- Side plate of a robot's forearm that also takes the pull of the rod which lifts it.
- Datum: elbow axis; x runs away from the wrist, y to the arm's upper side.
- Elbow: ball bearing, 12 mm outside. Wrist: 7 mm shaft end at (-234.6, -14.3).
- Rod pin: 6 mm, at (41.9, 2.6). Up to 300 N, acting 5.5 mm beside the plate's middle, nearly along the line to the elbow when the joint is folded.
- Spacer bars, M3: (-174, -4.5), (-36, -4.5), (-176, 43.5).
- Cover screws, M3: (-151, 44.5), (-61, 44.5); the cover needs a straight edge at y = 49.5.
- A 10 mm buffer on the upper arm, 34.5 mm from the elbow axis, must meet the plate's edge at elbow angles of 18 and 153°.
- The upper arm's plate runs 3 mm outside it.
- Keep it light. 1,000 a year.

The rod pin decides the strength. Because the rod pulls beside the plate, 300 N × 5.5 mm bends the tail sideways by 1.65 N m. Across the 6 mm pin hole 12 mm of width is left, so the stress is about 1,650 / (12 × 3² / 6) = 92 MPa, a third of what 6061-T6 yields at. Three millimetres is enough, and the rest of the plate is loaded far less.

The tail is part of the plate, tapering from 11 mm radius at the elbow to 9 at the pin, so no joint carries the lifting force. Its flank and the forearm's lower edge, 9 mm below the elbow line, are the two faces that meet the buffer.

The plate is laser-cut, then bored. Two slots of 82 × 23 mm take out about 29 g. Spacer screws are countersunk to stay clear of the upper arm. The elbow seat is 12.02 mm, for a bonded bearing. Three small open holes follow the upper edge.

CAD program (CadQuery, mm):

```python
"""Far forearm plate."""

import math
import cadquery as cq


def polar(radius, angle):
    return (radius * math.cos(math.radians(angle)), radius * math.sin(math.radians(angle)))


FORE_LENGTH = 235
CRANK_LENGTH = 42  # crank and forearm tail
O = (0, 0)
THIN = 3
LEAD = 0.3  # lead-in chamfer
BOND = 0.02  # play in a ball bearing's seat, filled with retaining compound
CLEAR = {3: 3.4, 4: 4.5, 5: 5.5}
SINK = 2.24  # countersunk head over thread diameter, ISO 10642
ROD_BEARING = (6, 15, 5, 0, 0)  # 696ZZ
PIVOT_BEARING = (8, 12, 3.5, 13.6, 0.8)  # MF128ZZ
PIVOT_SEAT = PIVOT_BEARING[1] + BOND
EDGE_IN, EDGE_OUT, SLOT_LINE, SLOT_WIDE = -9, 49.5, 20.5, 23
HEAD_R, HEAD_OFFSET, CORNER_R, TIE_HOLE = 30, 10, 3, 3
FORE_SKEW = 3.5
FORE_WRIST = polar(FORE_LENGTH, 180 + FORE_SKEW)
FORE_TAIL, TAIL_ROOT_R, TAIL_R = polar(CRANK_LENGTH, FORE_SKEW), 11, 9  # on the far plate only
FORE_TIP_R, FORE_NOSE, FORE_CHIN, FORE_PEAK = 16, -213, (-206, -3), (1, 6)
FORE_SLOTS, FORE_SLOT_LENGTH = (-164.5, -65.5), 82
FORE_SPACERS = [(-174, -4.5), (-36, -4.5), (-176, 43.5)]
FORE_TIES = [(along, 35) for along in (-203, -112, -21)]
COVER_SCREW_LINE = 44.5
COVER_SCREW_SPAN = 90
FORE_COVER_AT = -106
FORE_COVER_SCREWS = [(FORE_COVER_AT + way * COVER_SCREW_SPAN / 2, COVER_SCREW_LINE) for way in (-1, 1)]
SHAFT_END = 7
PIN_D = ROD_BEARING[0]


def web(*discs):
    """The plate drawn tight round discs (x, y, radius), given anticlockwise."""
    ways = []
    for (x0, y0, r0), (x1, y1, r1) in zip(discs, discs[1:] + discs[:1]):
        ways.append(math.degrees(math.atan2(y1 - y0, x1 - x0) - math.acos((r0 - r1) / math.hypot(x1 - x0, y1 - y0))))

    def rim(disc, angle):
        x, y, r = disc
        dx, dy = polar(r, angle)
        return (x + dx, y + dy)

    outline = cq.Workplane("XY").moveTo(*rim(discs[0], ways[-1]))
    for k, disc in enumerate(discs):
        sweep = (ways[k] - ways[k - 1]) % 360
        outline = outline.threePointArc(rim(disc, ways[k - 1] + sweep / 2), rim(disc, ways[k]))
        outline = outline.lineTo(*rim(discs[(k + 1) % len(discs)], ways[k]))
    return outline.close().extrude(THIN)


plate = (
    cq.Workplane("XY")
    .polyline([
        (FORE_NOSE, EDGE_IN),
        (0, EDGE_IN),
        (FORE_PEAK[1], HEAD_OFFSET + HEAD_R - 5),
        (FORE_PEAK[0], EDGE_OUT),
        (FORE_NOSE, EDGE_OUT),
    ])
    .close()
    .extrude(THIN)
    .union(web((*FORE_WRIST, FORE_TIP_R), (*FORE_CHIN, CORNER_R), (FORE_NOSE, EDGE_OUT - 4, 4)))
    .union(cq.Workplane("XY").center(0, HEAD_OFFSET).circle(HEAD_R).extrude(THIN))
    .union(web((*O, TAIL_ROOT_R), (*FORE_TAIL, TAIL_R)))
)

# the kinks of the outline all lie between the nose and the tail's round end
plate = (
    plate.edges("|Z")
    .filter(lambda e: FORE_NOSE + 1 < e.Center().x < HEAD_R + 1)
    .fillet(CORNER_R)
)

plate = plate.cut(
    cq.Workplane("XY")
    .pushPoints([(along, SLOT_LINE) for along in FORE_SLOTS])
    .slot2D(FORE_SLOT_LENGTH, SLOT_WIDE)
    .extrude(THIN)
)

# reamed or bored holes with their lead-ins
for d, point in ((PIVOT_SEAT, O), (SHAFT_END, FORE_WRIST), (PIN_D, FORE_TAIL)):
    plate = (
        plate.faces(">Z")
        .workplane(origin=(0, 0, 0))
        .pushPoints([point])
        .cskHole(d, d + 2 * LEAD, 90)
    )

# countersunk from below, where the workplane's y points the other way
plate = (
    plate.faces("<Z")
    .workplane(origin=(0, 0, 0))
    .pushPoints([(x, -y) for x, y in FORE_SPACERS])
    .cskHole(CLEAR[3], SINK * 3, 90)
)

for d, points in ((3, FORE_COVER_SCREWS), (TIE_HOLE, FORE_TIES)):
    plate = plate.faces(">Z").workplane(origin=(0, 0, 0)).pushPoints(points).hole(d)

result = plate
```
